An air muscle on a powered ankle brace pulls on aluminium forks, each held to a nylon shell by two M5 screws from outside, and this part receives one such screw. At its thinnest, the shell's wall is about 11.4 mm from the fork's seat to its inner face, with a 9 mm hole that may be counterbored from inside; the wearer's padded leg lies against that face, so nothing may protrude there. At the proof load one screw pulls with up to 1,420 N and takes 825 N sideways, the fork has to be exchangeable from outside alone, and the shop needs 48 a year, fit for sweat.

The pull has to spread over nylon, and the nut must hold itself while someone works from outside. So I turn a flanged sleeve from stainless 303, knurl it, and press it in from inside.

The flange is 15 mm across and 1.8 mm thick. Less the hole and its chamfer it bears on 104 mm², which is 1,420 / 104 = 14 MPa. Seated 9.5 mm below the fork, it ends at 11.3 mm and stays within the wall.

The barrel is 9.1 mm in the 9 mm hole, so the knurl bites. Sideways it presses with 825 / (9.1 × 8.8) = 10 MPa. It is 9.4 mm long, 0.1 mm short of the fork's seat. The screw first squeezes the nylon by that much, then draws the fork down on the barrel, so its preload rests on metal and doesn't creep away.

The model, in CadQuery:

```python
"""Anchor nut, for the thick walls at calf and heel. Its flange bears on z = 0, 9.5 mm below the fork's seat, and z runs outward to the fork."""

import cadquery as cq

PRESS_FIT = 0.1
FLANGE_T = 1.8
NUT_SEAT_D = 9
NUT_FLANGE_D = 15
NIP = 0.1  # a screw squeezes the plastic by this much, and then tightens on its nut's barrel
SCREW_D = 5
EDGE = 0.3  # lead-in chamfers
ANCHOR_SEAT = 9.5


def turned(points):
    """A half section (radius, z) for revolving about z."""
    return cq.Workplane("XZ").polyline(points).close()


ANCHOR_NUT_STEPS = [(NUT_SEAT_D + PRESS_FIT, ANCHOR_SEAT - NIP)]
flange_d = NUT_FLANGE_D
steps = ANCHOR_NUT_STEPS

points = [(SCREW_D / 2, -FLANGE_T), (flange_d / 2 - 2 * EDGE, -FLANGE_T), (flange_d / 2, 2 * EDGE - FLANGE_T), (flange_d / 2, 0)]
for d, z in steps:
    points += [(d / 2, points[-1][1]), (d / 2, z - EDGE), (d / 2 - EDGE, z)]
nut = turned([*points, (SCREW_D / 2, steps[-1][1])]).revolve(360, (0, 0, 0), (0, 1, 0))

result = nut
```
